- Catches samples spilt round a cuvette in a bench reader, keeps them off the optics below, and gives fingers room to grip the cuvette. It must be dark inside. 600 a year.
- Datum: cuvette axis at the holder's top face; x right, y back, z up, mm.
- Holder's top face: x ±20, y -25 to 20, with M3 threads at x ±14, y -14. The joint is bedded in sealant.
- On that face, the cuvette's pocket with its corner bores takes x ±7.9, y ±7.9. A spring clip 8 mm wide runs forward from it to y -22. Both stay open from above.
- The cuvette is 12.5 mm square and reaches z 25.
- The housing's underside slopes up toward the back at 20° and crosses the axis at z 27.3. Its opening is about 62 x 70 mm in plan. A foam seal fills a 2.7 mm gap below it.
- A sensor under the housing stands at x 43.
- Swabbed out with 70% ethanol; there is no drain.

The well joins a level holder to a sloping housing and mustn't leak, so I make it as one moulding with no seams. Black ABS keeps it dark; how it stands repeated ethanol has to be tested.

The rim is cut at the housing's 20°, so the seal is squeezed evenly. It crosses the axis at z 24.4. A 5 mm flange outside the 2 mm wall gives the foam a 7 mm face, and still clears the sensor.

Inside, the floor is 66 x 72 mm. That leaves about 27 mm for fingers at each side of the cuvette, and it is larger than the housing's opening, so drips from the edge fall into the well. The walls lean out by 1° to leave the mould.

Besides two screw holes, the floor has one opening, 17 x 31 mm, for the pocket and the clip. It leaves 2.5 mm of the holder's face for sealant in front and 11.5 mm on the other sides. The holder closes the well there, so a spill stays where it can be swabbed out.

The part in CadQuery (millimetres):

```python
"""Cuvette well. Here z starts at the holder's underside, 24 mm below its top face; x and y are from the cuvette's axis."""

import math
import cadquery as cq

CLEAR = 3.4


def tan(angle): return math.tan(math.radians(angle))


WALL = 4
DRAFT = 2
SEAM_Z = 70
MAIN_FRONT = -189
SLOPE = 20
SLOPE_Z = 169.5
LID_LEFT = 24
LID_RIGHT = 115.5
LID_MID = (LID_LEFT + LID_RIGHT) / 2
CUVETTE_AT = (LID_MID, -125)
WELL_SIZE = (70, 76)
WELL_T = 2
WELL_FLANGE = 5
GASKET_GAP = 2.7
HOOD_TOP = 133
SPACER_H = 3
HOLDER = (-20, 20, -25, 20, 0, 24)
WELL_SCREWS = [(-14, -14), (14, -14)]
LEAF_T = 0.4
LEAF_PATH = [(-22, HOLDER[5] + LEAF_T / 2), (-10.5, HOLDER[5] + LEAF_T / 2), (-5.7, 11), (-7.5, 7)]
RIM_H = -WALL - GASKET_GAP
WELL_RIM = cq.Workplane(cq.Plane(
    origin=(
        -CUVETTE_AT[0],
        MAIN_FRONT + (SLOPE_Z - SEAM_Z) * tan(DRAFT) - CUVETTE_AT[1],
        SLOPE_Z - HOOD_TOP - SPACER_H,
    ),
    xDir=(1, 0, 0),
    normal=(0, -math.sin(math.radians(SLOPE)), math.cos(math.radians(SLOPE))),
)).workplane(offset=RIM_H)


def block(x0, x1, y0, y1, z0, z1, r, taper):
    """A rounded rectangle drawn at z0 and extruded to z1."""
    plan = cq.Sketch().rect(x1 - x0, y1 - y0).vertices().fillet(r)
    return (
        cq.Workplane("XY", origin=((x0 + x1) / 2, (y0 + y1) / 2, z0))
        .placeSketch(plan)
        .extrude(z1 - z0, taper=taper)
    )


def pad(size, z0, z1, r, taper):
    return block(-size[0] / 2, size[0] / 2, -size[1] / 2, size[1] / 2, z0, z1, r, taper)


def well_body(inset):
    return pad([v - 2 * inset for v in WELL_SIZE], HOLDER[5] + inset, 80, r=5 - inset, taper=-1)


def well_outside():
    above_rim = WELL_RIM.rect(400, 400).extrude(100)
    rim_layer = WELL_RIM.rect(400, 400).extrude(-WELL_T)
    flange = pad(
        [v + 2 * WELL_FLANGE for v in WELL_SIZE], HOLDER[5], 80, r=5 + WELL_FLANGE / 2, taper=-1
    ).intersect(rim_layer)
    return well_body(0).cut(above_rim).union(flange)


leaf_slot = block(
    -8.5, 8.5, LEAF_PATH[0][0] - 0.5, 8.5, HOLDER[5], HOLDER[5] + WELL_T, r=2, taper=-30
)
screw_holes = (
    cq.Workplane("XY", origin=(0, 0, HOLDER[5]))
    .pushPoints(WELL_SCREWS)
    .circle(CLEAR / 2)
    .extrude(WELL_T)
)

well = well_outside().cut(well_body(WELL_T)).cut(leaf_slot).cut(screw_holes)

result = well
```
